This part closes the underside of a hobby servo, over its circuit board. x and y run from the case's centre, z up from its underside.
- Outline 40.5 x 20.2 mm, z 0 to 6, flush with the extruded shell above. It must centre in the shell's 38.1 x 17.8 mm room, where the side walls are free from x -15 to 2 and the end walls for 5.4 mm either side of y = 0.
- Four 2 mm screws from below at (±17.9, ±7.8), heads 3.5 x 1.3 mm, not proud.
- Board 30.6 x 14 x 0.8 mm, centred, underside at z 2.8. The motor holds its +x end; the other end needs support near x -9. Motor tags reach down to z 1.8.
- Rubber lead sleeve through the -x wall, centred at z 4.9, neck 5.8 x 3.7 mm. Squeeze it to 5.6 x 3.2 mm; the shell closes the opening above z 6.
- Dry use; 100,000 a year.

A shallow tray with this many small features, at 100,000 a year, is a moulding. Glass-filled nylon keeps it stiff under four screws. Walls are 1.2 mm with 0.6° draft.

The corners step back 1.3 mm, so the screw heads end flush. Above each step a column rises to the joint, so the screw presses straight into the shell instead of bending the floor.

Eight lugs, 1 mm high, enter the shell with 0.1 mm play at each wall, which allows for an extruded section. They stand on the stretches of wall that are free, on ribs that carry them down to the floor. Left whole, all eight feet would stand out of the bevel by up to 0.15 mm at z 1.2, and the four at the ends would hang 0.1 mm into the corner steps. So the bevel and the steps are cut after the ribs, and trim them flush.

Two ledges at x -9 reach 0.8 mm under the board's edges and hold it at z 2.8. That leaves 1.6 mm over the floor for parts on its underside, and the motor tags clear the floor by 0.6 mm.

The notch is 5.6 mm wide and starts at z 3.3, so the rubber is squeezed as the case closes. The inside follows the bevel round the lower edge to keep the wall's thickness.

CAD program (CadQuery, mm):

```python
"""Bottom cover."""

from math import hypot, radians, tan
import cadquery as cq

LENGTH, WIDTH, CORNER_R, WALL = 40.5, 20.2, 0.5, 1.2
SHELL_Z = 6.0
ROOM_L, ROOM_W = LENGTH - 2 * WALL, WIDTH - 2 * WALL
DRAFT = 0.6
LEAD_IN = 0.3
INSIDE_R = 0.3
SCREW_X, SCREW_Y = 17.9, 7.8
CORNERS = [(i * SCREW_X, j * SCREW_Y) for i in (-1, 1) for j in (-1, 1)]
SCREW_HEAD_D = 3.5
SCREW_HEAD_H = 1.3
SCREW_HOLE_D = 2.3
SCREW_BOSS_D = 4.2
LUG_T, LUG_H = 0.9, 1.0  # lugs that locate the cover in the shell
LUG_PLAY = 0.1
SIDE_LUG_XS, END_LUG_Y, LUG_L = (-14.0, -2.5), 4.7, 1.2
HEAD_RECESS, BEVEL_W, BEVEL_H = 4.9, 1.1, 2.2
LEDGE_X, LEDGE_T, LEDGE_L = -9.0, 1.0, 2.7
BOARD_Z = 2.8
LEAD_Z = 4.9
NOTCH_W, NOTCH_H = 5.6, 3.2


def level(z):
    return cq.Workplane("XY", origin=(0, 0, z))


def lean(height):
    """What the draft takes off a side over this height."""
    return height * tan(radians(DRAFT))


def drafted(plan, z0, z1):
    """The plan drawn from z0 to z1, narrowing by the mould's draft."""
    start = plan(0).moved(cq.Location((0, 0, z0)))
    end = plan(lean(abs(z1 - z0))).moved(cq.Location((0, 0, z1)))
    return cq.Workplane("XY").placeSketch(start, end).loft(ruled=True)


def lugs_at(z, side_y, end_x, thickness, length):
    """Rectangles for the lugs along the sides and at the ends."""
    return (
        level(z)
        .pushPoints([(x, j * side_y) for x in SIDE_LUG_XS for j in (-1, 1)])
        .rect(length, thickness)
        .pushPoints([(i * end_x, j * END_LUG_Y) for i in (-1, 1) for j in (-1, 1)])
        .rect(thickness, length)
    )


def lug_plan(z):
    """The lugs that enter the shell."""
    inset = LUG_PLAY + LUG_T / 2
    return lugs_at(z, ROOM_W / 2 - inset, ROOM_L / 2 - inset, LUG_T, LUG_L)


def lug_roots(z, more=0.0):
    """The ribs that carry those lugs on the walls."""
    return lugs_at(z, ROOM_W / 2 - LUG_PLAY, ROOM_L / 2 - LUG_PLAY, 2 * LUG_T + more, LUG_L + more)


def by_wall(v):
    """Whether a corner of a room's plan lies on its outer walls."""
    return abs(v.X) > SCREW_X + 0.1 or abs(v.Y) > SCREW_Y + 0.1


def stepped(length, width, x, y, step_r, inset):
    """A rectangle less a rounded step in each corner, reaching in to (x, y); all moved in by the inset."""
    length, width, x, y = length - 2 * inset, width - 2 * inset, x - inset, y - inset
    return (
        cq.Sketch()
        .rect(length, width)
        .rarray(length, width, 2, 2)
        .rect(length - 2 * x, width - 2 * y, mode="s")
        .reset()
        .vertices()
        .filter(lambda v: not by_wall(v))
        .fillet(step_r + inset)
        .reset()
        .vertices()
        .filter(by_wall)
        .fillet(CORNER_R - inset)
        .reset()
    )


def outline(inset):
    """The outside of the cover."""
    return (
        cq.Sketch()
        .rect(LENGTH - 2 * inset, WIDTH - 2 * inset)
        .vertices()
        .fillet(CORNER_R - inset)
        .reset()
    )


def room_plan(inset):
    """The room inside a case part, less the screw bosses in its corners."""
    boss_r = SCREW_BOSS_D / 2
    return stepped(ROOM_L, ROOM_W, SCREW_X - boss_r, SCREW_Y - boss_r, boss_r, inset)


def well_plan(inset):
    """The room's lower part, less the steps over the screw heads."""
    narrower = 2 * lean(SHELL_Z - step_top)
    step = HEAD_RECESS + WALL
    return stepped(
        ROOM_L - narrower,
        ROOM_W - narrower,
        LENGTH / 2 - step,
        WIDTH / 2 - step,
        SCREW_HEAD_D / 2 + WALL,
        inset,
    )


def bevelled(inset=0.0):
    """What lies inside the bevel round the bottom cover's lower edge, less a wall."""
    inset *= hypot(BEVEL_W, BEVEL_H) / BEVEL_H
    low = -BEVEL_W - inset
    high = BEVEL_W * (2 * SHELL_Z / BEVEL_H - 1) - inset
    return (
        cq.Workplane("XY")
        .rect(LENGTH + 2 * low, WIDTH + 2 * low)
        .workplane(offset=2 * SHELL_Z)
        .rect(LENGTH + 2 * high, WIDTH + 2 * high)
        .loft(ruled=True)
    )


cover = drafted(outline, SHELL_Z, 0)

# Room for the board, shallower over the steps
step_top = SCREW_HEAD_H + WALL
well = drafted(well_plan, step_top, WALL).faces("<Z").edges().fillet(INSIDE_R)
cover = cover.cut(well.intersect(bevelled(WALL)))
cover = cover.cut(drafted(room_plan, SHELL_Z, step_top))

# Ledges under the board, and lugs into the shell
ledges = (
    level(WALL)
    .pushPoints([(LEDGE_X, j * (ROOM_W - LEDGE_L) / 2) for j in (-1, 1)])
    .rect(LEDGE_T, LEDGE_L)
    .extrude(BOARD_Z - WALL)
)
ribs = lug_roots(WALL, 2 * lean(SHELL_Z - WALL)).extrude(SHELL_Z - WALL, taper=DRAFT)
lugs = lug_plan(SHELL_Z).extrude(LUG_H).faces(">Z").edges().chamfer(LEAD_IN)
cover = cover.union(ledges).union(ribs).union(lugs)

# The bevel, and the corners stepped back for the screw heads: cut after the ribs, to trim their feet
cover = cover.intersect(bevelled())
recesses = (
    cq.Workplane("XY")
    .rarray(LENGTH, WIDTH, 2, 2)
    .rect(2 * HEAD_RECESS, 2 * HEAD_RECESS)
    .extrude(SCREW_HEAD_H)
    .edges("|Z")
    .fillet(SCREW_HEAD_D / 2)
)
cover = cover.cut(recesses)

# Notch for the grommet's neck
notch = cq.Workplane("XY").box(4 * WALL, NOTCH_W, NOTCH_H).translate((-LENGTH / 2, 0, LEAD_Z))
cover = cover.cut(notch)

screw_holes = cq.Workplane("XY").pushPoints(CORNERS).circle(SCREW_HOLE_D / 2).extrude(SHELL_Z)
result = cover.cut(screw_holes)
```
